Between the poles of a 15 kV switch stand two upright insulating sheets. Each needs one fixed point on the switch's steel frame, and that is this part: two per switchgear lineup, 80 a year.

The frame offers the flat face of a steel channel, 100 mm high. The sheet stands square to this face with its rear edge against it. It is 4.76 mm thick, 340 deep and 670 high, and weighs about 1.3 kg. Its 9 mm hole lies 22 mm from the channel's face, level with the channel's middle. An M8 × 16 bolt enters from the sheet's front side; the lug stands flat against the other side. A fork lower down steadies the sheet, so this point takes its weight and the jolts of switching.

Live contacts begin 160 mm out from the channel's face. Keep 120 mm of air between them and any earthed metal, measured straight out.

A small steel block on the channel is all the sheet needs, provided it stays short. The contacts begin at 160 mm and want 120 mm of air, so the lug may reach 40 mm. It reaches 36 mm: 22 mm to the bolt and 14 mm beyond.

It is laser cut from 9.53 mm mild steel plate and tapped M8. That thickness gives over seven turns of thread (9.53 / 1.25), so nobody has to hold a nut between the poles. The bolt has 16 - 4.76 = 11.2 mm left behind the sheet and fills the whole thread.

The foot is 40 mm high, well within the channel's 100 mm face, and gives a weld long enough to keep the lug square under the 13 N weight of the sheet and the switch's jolts. The two outer corners are rounded to 6 mm, since sharp earthed corners would crowd the electric field. The lug is painted together with the frame.

The model, in CadQuery:

```python
"""Barrier lug, about the middle of its tapped hole: the foot on the channel's face is at x = 22, the lug reaches out toward -x, and y is the height."""

import cadquery as cq

HEAVY = 9.53
LUG_W, LUG_HOLE = 40, 22  # height of the lug; from its foot to the hole's middle

reach = LUG_HOLE
thread = 8
width = LUG_W
t = HEAVY

lug = (
    cq.Workplane("XY")
    .box(reach + 14, width, t, centered=(False, True, False))
    .translate((-14, 0, 0))
    .edges("|Z and <X")
    .fillet(6)
    .faces(">Z")
    .workplane(origin=(0, 0, 0))
    .hole(thread)
)

result = lug
```
